In a pallet shuttle, intermediate gears carry the drive from a motor to an aisle wheel, because the motor cannot sit beside the wheel. One train has two of them, the other has one, all alike.

- Teeth: module 2.5, 20° pressure angle, 12 mm wide like their neighbours.
- Axis distances: 78.75 mm to the wheel's gear of 28 teeth, 67.5 mm to the motor's pinion of 19, 87.5 mm to its twin.
- It turns on a 6005 ball bearing, 25 x 47 x 12 mm, on a fixed pin.
- Peak torque at the wheel's gear: 75 N m, in both directions.
- Little room beside the gear on either face.
- 900 a year, in a cold store.

All three axis distances give the same count: 2 x 78.75 / 2.5 - 28 = 35 teeth.

The wheel's gear has a pitch radius of 35 mm, so 75 N m puts 2.1 kN on a tooth. At 12 mm width that bends it to about 190 MPa. An intermediate gear is loaded on both flanks in every turn, so its teeth bend to and fro. They are hobbed in 16MnCr5 and case hardened.

The gear is a plain disc, 12 mm wide with no hub, so the bearing lies flush inside it and nothing stands out at the faces. The bearing's outer ring is pressed into a bore of 46.98 mm, ground after hardening. About 17 mm of steel remain between that bore and the tooth roots, so the press fit does not disturb the teeth.

The model, in CadQuery:

```python
"""Aisle idler."""

import math
import cadquery as cq

IDLER_BEARING = (25, 47, 12, 32)
BORE_TIGHT = 0.02
MODULE, PRESSURE_ANGLE, BACKLASH = 2.5, 20, 0.2
IDLER_Z = 35
AISLE_GEAR_W = 12


def spur_teeth(count, plane):
    """Involute teeth as a hob leaves them, the first on +X."""
    pitch_r, angle = MODULE * count / 2, math.radians(PRESSURE_ANGLE)
    base, tip, root = pitch_r * math.cos(angle), pitch_r + MODULE, pitch_r - 1.25 * MODULE
    involute = lambda a: math.tan(a) - a
    half = lambda r: (math.pi * MODULE / 2 - BACKLASH) / (2 * pitch_r) + involute(angle) - involute(math.acos(min(base / r, 1)))
    spot = lambda r, a: (r * math.cos(a), r * math.sin(a))
    foot, step = root + 0.3 * MODULE, 2 * math.pi / count
    radii = [foot + (tip - foot) * k / 4 for k in range(5)]
    heel = half(foot) + 0.25 * MODULE / root
    teeth = cq.Workplane(plane).moveTo(*spot(root, -heel))
    for a in (k * step for k in range(count)):
        rising = [spot(r, a - half(r)) for r in radii]
        falling = [spot(r, a + half(r)) for r in reversed(radii)]
        teeth = (
            teeth.spline(rising, includeCurrent=True)
            .threePointArc(spot(tip, a), spot(tip, a + half(tip)))
            .spline([*falling[1:], spot(root, a + heel)], includeCurrent=True)
            .threePointArc(spot(root, a + step / 2), spot(root, a + step - heel))
        )
    return teeth.close()


result = (
    spur_teeth(IDLER_Z, "XY")
    .extrude(AISLE_GEAR_W)
    .faces(">Z")
    .workplane(origin=(0, 0, 0))
    .hole(IDLER_BEARING[1] - BORE_TIGHT)
    .edges("%CIRCLE")
    .edges(cq.selectors.RadiusNthSelector(0))
    .chamfer(0.5)
)
```
